Air enters a multicopter's body through an opening in its roof, and light rain comes in with it. An autopilot lies right below. Lead the water away while the air still gets in.

- Datum: the deck under the roof, at the body's middle; y points rearward, z up.
- Opening: 30 mm wide, from y = −39 to −1.
- Roof: its underside is at z = 114 under the opening's middle and rises rearward by 3.5°. It is level across about 40 mm, then curves up at both sides.
- Water may fall freely behind y = 45, where a drained tray lies.
- An air trap stands behind y = 50 and reaches up to z = 91.
- The roof lifts off in service, and this piece goes with it.
- No load but its own weight and some water.
- One per craft, 100 a year.

Water has to travel rearward past the autopilot, so the piece is an open-topped channel glued to the underside of the roof. It starts at y = −45, ahead of the opening, with a closed end. It stops at y = 50, open, above the tray.

The floor falls 8 mm over those 95 mm. Since the roof rises at the same time, the channel deepens from about 4 mm to 18 mm. Air therefore leaves by the open end, through about 34 × 18 mm, while water runs out along the floor. The air's narrowest way is at the opening's rear edge, about 34 × 11 mm. Once the nose dips by more than the floor's 4.8°, as it can in forward flight, water gathers at the closed front end until the craft levels, so the glue line must be watertight there. The floor's underside stays above the air trap.

Inside it is 34 mm wide, 2 mm more than the opening on each side. With 2 mm side walls it still fits the level part of the roof. The walls' upper edges follow the roof for an even glue line. Sintered PA12 gives that fitted edge without a tool; the floor is 1.5 mm thick.

CAD program (FreeCAD, mm):

```python
"""Gutter. z = 0 is the ground under the craft; the brief's deck lies at z = 515."""

import FreeCAD as App
import Part
from FreeCAD import Vector

COVER_WALL = 1.5
VALLEY = [(-170, 621), (72, 636)]               # y, floor
INLET = (30, 38)
GUTTER = [(-45, 623), (50, 615)]                # y and floor: it leads rain from the inlet to the drip tray


def valley(y, inset):
    """Height of the valley's floor at y, lowered by the inset."""
    (y0, z0), (y1, z1) = VALLEY
    return z0 + (z1 - z0) * (y - y0) / (y1 - y0) - inset


def gutter(grow, half):
    (front, high), (back, low) = GUTTER
    front -= grow
    points = [(front, high - grow), (back, low - grow),
              (back, valley(back, COVER_WALL)), (front, valley(front, COVER_WALL))]
    profile = Part.makePolygon([Vector(-half, y, z) for y, z in points + points[:1]])
    return Part.Face(profile).extrude(Vector(2 * half, 0, 0))


# Bonded under the spine's inlet
half = INLET[0] / 2 + 2
channel = gutter(COVER_WALL, half + 2).cut(gutter(0, half)).removeSplitter()

result = channel
Part.show(result)
```
